- Two of these stiffen a bench's backrest, one inside its lower and one inside its upper plastic rail: 80,000 a year, one piece for both places.
- Datum: the bar's middle, x along it.
- Rails: 1,105 mm long. Inside, they leave 30.6 mm from front to rear and up to 33 mm in height.
- Uprights: their faces are at x ±553. Their sockets end at ±585.5 for the lower bar and at ±615.7 for the upper one.
- The upper bar also ties the uprights together, by an M5 screw from behind at each x ±573.
- Load: 820 N rearward from two sitters, nearly all on the upper bar when they lean high.
- Rain can reach it.

The load comes from the front, so the bar uses nearly all the depth it is given: 30 mm from front to rear, and only 15 mm in height.

A galvanised steel tube with a 1 mm wall is enough, but not in the DX51D now specified. With 820 N spread over 1,106 mm it sees 820 × 1,106/8/627 = 181 MPa and bends about 7 mm. DX51D has no guaranteed yield strength and is usually reckoned at 140 MPa, so the bar could stay bent. The steel must change to S250GD, which yields at 250 MPa or more: 250/181 = 1.4 times the load. In plastic, the same section would be more than a hundred times as flexible.

The tube is sawn to 1,170 mm. Each end reaches 32 mm into its upright and stops 0.5 mm short of the lower socket's end. In the deeper upper sockets, the screws keep the bar in place.

A 1 mm wall holds no useful M5 thread, so each end has a 7 mm hole in the rear wall for a rivet nut. The holes lie inside the uprights, outside the loaded span. Both bars are drilled alike, and the lower one's holes stay empty, so nobody can mix them up.

The model, in CadQuery:

```python
"""Back bar."""

import cadquery as cq

NUT_HOLE = 7
BAR_D, BAR_H, BAR_T, BAR_L, BAR_SCREW_X = 30, 15, 1, 1170, 573  # steel tube in each rail

BAR_HOLES = [(side * BAR_SCREW_X, 0) for side in (-1, 1)]  # both bars are alike; only the upper one takes nuts
width = BAR_D
height = BAR_H
wall = BAR_T
length = BAR_L
holes = BAR_HOLES

bore = (
    cq.Workplane("XY")
    .box(length, width - 2 * wall, height - 2 * wall)
    .edges("|X")
    .fillet(wall)
)
piece = (
    cq.Workplane("XY")
    .box(length, width, height)
    .edges("|X")
    .fillet(2 * wall)
    .cut(bore)
)

# the nut holes go through the aft wall only
nut_holes = cq.Workplane("XZ").pushPoints(holes).circle(NUT_HOLE / 2).extrude(-width)

result = piece.cut(nut_holes)
```
